- Fixes a trim pipe to the side frame of a film slitter. The pipe takes the cut-off edge of the film to a blower.
- Pipe: steel, 45 outside, plumb, with its axis 25.5 from the frame's flat face.
- Frame: two M6 threads, 16 deep, one 90 above the other, both 40 to one side of the pipe's axis. The pipe is straight from 300 below to 100 above their middle.
- The pipe must come off the frame with a hexagon key, and go back to the same place.
- Load: pipe, nozzle, clamp and hose hang on it with 100 N. Higher up, the pipe is braced against the other side frame, so it can't tip.
- Dry hall, 10 to 40 °C.
- Two on each machine, 60 a year.

The pipe's wall stands 25.5 − 22.5 = 3 mm off the frame. A flat 3 mm plate fills that gap, so the pipe is welded straight onto it and nothing needs folding. S235 welds well to the steel pipe, and the plate is laser cut with its holes and painted together with the pipe.

It measures 64 × 120, with corners of 6. The two 6.6 holes lie 12 from one long edge and 15 from the ends. The pipe touches the plate 12 from the other long edge, which leaves room for a weld on both sides of it.

An M6 head is 10 wide, so 40 − 22.5 − 5 = 12.5 mm stays free beside the pipe and a key goes in straight. The 100 N act 40 from the screws. That turns the plate with 4 N m, or 4 / 0.09 = 44 N sideways on each screw, which is little for M6.

CAD program (CadQuery, mm):

```python
"""Trim bracket. Origin: middle of the plate; y runs up, and the pipe's axis lies at x = 20."""

import cadquery as cq

CLEAR = {4: 4.5, 5: 5.5, 6: 6.6, 8: 9, 10: 11, 12: 13.5, 16: 17.5, 20: 22}  # ISO 273
TRIM_BRACKET = (64, 120, 3)
TRIM_SCREWS = [(-20, -45), (-20, 45)]

result = (
    cq.Workplane("XY")
    .box(*TRIM_BRACKET, centered=(True, True, False))
    .edges("|Z")
    .fillet(6)
    .faces(">Z")
    .workplane(origin=(0, 0, 0))
    .pushPoints(TRIM_SCREWS)
    .hole(CLEAR[6])
)
```
